When a cargo drone's arms are folded for transport, a strap holds the propeller blades still. It needs an anchor on each arm's round aluminium tube, 80 mm outside, at a point 420 mm inboard of the rotor axis. The strap ends in a hook of 6 mm wire and is pulled hand tight, taken as 300 N in any direction.

The anchor sits underneath the arm. It must not turn or slide, and the tube may not be drilled there. In flight, blades sweep past 130 mm above and below the tube's axis. It lives outdoors, and 192 are wanted each year.

With no holes allowed in the tube, the anchor has to grip by friction. It is a split ring milled from 6061, 28 mm wide, with a bore of 80.3 mm that passes over a drawn tube's tolerance. One M6 screw through two ears closes the 2 mm slit.

The ears are on top and the eye is opposite, so tightening the ring doesn't distort the eye. The ring is 88 mm outside, which leaves a wall of nearly 4 mm that still bends enough to close.

The eye's hole is 8 mm, for the 6 mm hook, and lies 56 mm below the tube's axis. Its lug is 8 mm thick with 5 mm of metal round the hole: 300 N over 80 mm² is under 4 MPa. Its flanks widen to the ring's full width at the root, against pulls along the tube. The lowest point is 65 mm below the axis, well clear of the blades.

The part in build123d (millimetres):

```python
"""Collar."""

import math
from build123d import *

ARM_D = 80
ARM_SEAT = ARM_D + 0.3
CLEAR = {4: 4.5, 5: 5.5, 6: 6.6, 8: 9}
LEAD_IN = 0.5
SLIT = 2
RIB_HALF = 13
EAR_TOP = 57
EAR_SCREW_Z = 50
SPOT_D = 11
COLLAR_D = 88
COLLAR_W = 28
COLLAR_EYE_Z = 56
COLLAR_EYE_R = 9
COLLAR_LUG = 4
COLLAR_BLEND = 5.5
X = Vector(1, 0, 0)
Y = Vector(0, 1, 0)


def sin(degrees):
    return math.sin(math.radians(degrees))


def cos(degrees):
    return math.cos(math.radians(degrees))


def facing(point, normal):
    """A place on a face, with z pointing out of the work."""
    return Location(Plane(origin=point, z_dir=normal))


def outline(points, plane=Plane.XY):
    """A face through points; a third number rounds that corner."""
    face = Face(Wire.make_polygon([p[:2] for p in points]))
    for p in points:
        if len(p) > 2 and p[2]:
            face = face.fillet_2d(p[2], [face.vertices().sort_by_distance((*p[:2], 0))[0]])
    return plane.from_local_coords(face if face.normal_at().Z > 0 else -face)


def half_section(points):
    """(radius, z) points as a face to revolve about z."""
    return outline(points, Plane.XZ)


def slab(x0, x1, y0, y1, z0, z1):
    return Solid.make_box(x1 - x0, y1 - y0, z1 - z0, Plane((x0, y0, z0)))


def rod(d, start, way, length):
    return Solid.make_cylinder(d / 2, length, Plane(origin=start, z_dir=way))


def lead_in(d):
    """The chamfer at the mouth of a bore that goes down from z = 0."""
    return Solid.revolve(half_section([(0, 0), (d / 2 + LEAD_IN, 0), (d / 2 - LEAD_IN, -2 * LEAD_IN), (0, -2 * LEAD_IN)]), 360, Axis.Z)


def ribbed_ring(d, ribs, blend):
    """A circle across x with ribs (half width, z of the tip), blended in."""
    with BuildSketch() as section:
        Circle(d / 2)
        for half, tip in ribs:
            with Locations((0, tip / 2)):
                Rectangle(2 * half, abs(tip))
        fillet([v for v in section.vertices() if abs(math.hypot(v.X, v.Y) - d / 2) < 0.01 and abs(v.Y) > 1], blend)
    return Plane.YZ.from_local_coords(section.sketch.face())


def pinch_ears(x, side):
    """What an M6 pinch screw takes out of two ears at x, above (1) or below (-1) the tube."""
    at = Vector(x, 0, side * EAR_SCREW_Z)
    return [rod(SPOT_D, at + RIB_HALF * Y, Y, ARM_D), rod(CLEAR[6], at, Y, ARM_D), rod(6, at, -Y, ARM_D)]


with BuildPart() as collar:
    extrude(ribbed_ring(COLLAR_D, [(RIB_HALF, EAR_TOP), (COLLAR_LUG, -COLLAR_EYE_Z - COLLAR_EYE_R - 1)], COLLAR_BLEND), amount=COLLAR_W / 2, both=True)
    root = COLLAR_D / 2 + 2
    flank = math.degrees(math.acos(COLLAR_EYE_R / math.hypot(COLLAR_W / 2, COLLAR_EYE_Z - root)) - math.atan2(COLLAR_EYE_Z - root, COLLAR_W / 2))
    touch = (COLLAR_EYE_R * cos(flank), -COLLAR_EYE_Z - COLLAR_EYE_R * sin(flank))
    with BuildSketch(Plane.XZ):  # the eye for the transport strap
        with BuildLine():
            Polyline(touch, (COLLAR_W / 2, -root), (COLLAR_W / 2, EAR_TOP), (-COLLAR_W / 2, EAR_TOP), (-COLLAR_W / 2, -root), (-touch[0], touch[1]))
            ThreePointArc((-touch[0], touch[1]), (0, -COLLAR_EYE_Z - COLLAR_EYE_R), touch)
        make_face()
        with Locations((0, -COLLAR_EYE_Z)):
            Circle(8 / 2, mode=Mode.SUBTRACT)
    extrude(amount=COLLAR_D, both=True, mode=Mode.INTERSECT)
    Cylinder(ARM_SEAT / 2, COLLAR_W, rotation=(0, 90, 0), mode=Mode.SUBTRACT)
    with Locations(*[facing((s * COLLAR_W / 2, 0, 0), s * X) for s in (-1, 1)]):
        add(lead_in(ARM_SEAT), mode=Mode.SUBTRACT)
    add(slab(-COLLAR_W, COLLAR_W, -SLIT / 2, SLIT / 2, 0, EAR_TOP), mode=Mode.SUBTRACT)
    add(pinch_ears(0, 1), mode=Mode.SUBTRACT)

result = collar.part
```
